This part leads the flux through a relay coil and attracts a hinged armature; it also holds the coil against the yoke. Taking the yoke's inner face as datum, the yoke is 1.5 mm thick with a 4 mm hole and 1.9 mm free behind it, the bobbin and its liner fill the first 16.6 mm forward with a bore of 6.15 mm that widens to 6.5 mm at the front, and the closed armature stops at 18.2 mm, hinged 13.4 mm above the axis. With a hot coil at the lowest supply voltage, 196 ampere-turns must pull the armature in across 0.63 mm of air and 0.06 mm of plating, against a spring moment of 19 N mm, in a dry cabinet; production is 300,000 a year.

Pull at low voltage decides the front end. Neglecting the iron, 196 ampere-turns across 0.69 mm give 0.36 T. On a pole 8.5 mm across, 56.7 mm², that pulls with about 2.9 N, or 2.9 x 13.4 = 39 N mm against the spring's 19. A plain 6 mm end has half the area and would only about equal the spring.

The shank can stay at 6 mm to suit the bore: 20 µWb over 28.3 mm² is 0.7 T, well below saturation.

The shape suits cold heading in C10C. The 1.6 mm thick head takes only 3.2 mm of 6 mm wire, about half a diameter, while turning from 8.5 mm bar would cut away half the metal. Annealing afterwards restores the soft magnetic state, and nickel plating keeps off rust.

The head overlaps the bobbin's bore by 1 mm all round and traps the coil. At the rear, a 4 mm tenon leaves a 1 mm shoulder that seats on the yoke. Its end is staked to 5 mm across and 0.64 mm high, so no screw is needed.

The part in CadQuery (millimetres):

```python
"""Core."""

import cadquery as cq

IRON = 1.5
YOKE_Y = 12.2
HINGE_Y = -6
CORE_D = 6
POLE_D = 8.5
POLE_T = 1.6
TENON_D = 4
CORE_L = YOKE_Y - HINGE_Y - POLE_T

staked = True

tail_d, tail_h = (1.25 * TENON_D, 0.64) if staked else (TENON_D, 1)
core = (
    cq.Workplane("XY")
    .circle(CORE_D / 2)
    .extrude(CORE_L)
    .faces(">Z")
    .workplane()
    .circle(POLE_D / 2)
    .extrude(POLE_T)
    .faces("<Z")
    .workplane()
    .circle(TENON_D / 2)
    .extrude(IRON)
    .faces("<Z")
    .workplane()
    .circle(tail_d / 2)
    .extrude(tail_h)
)

result = core
```
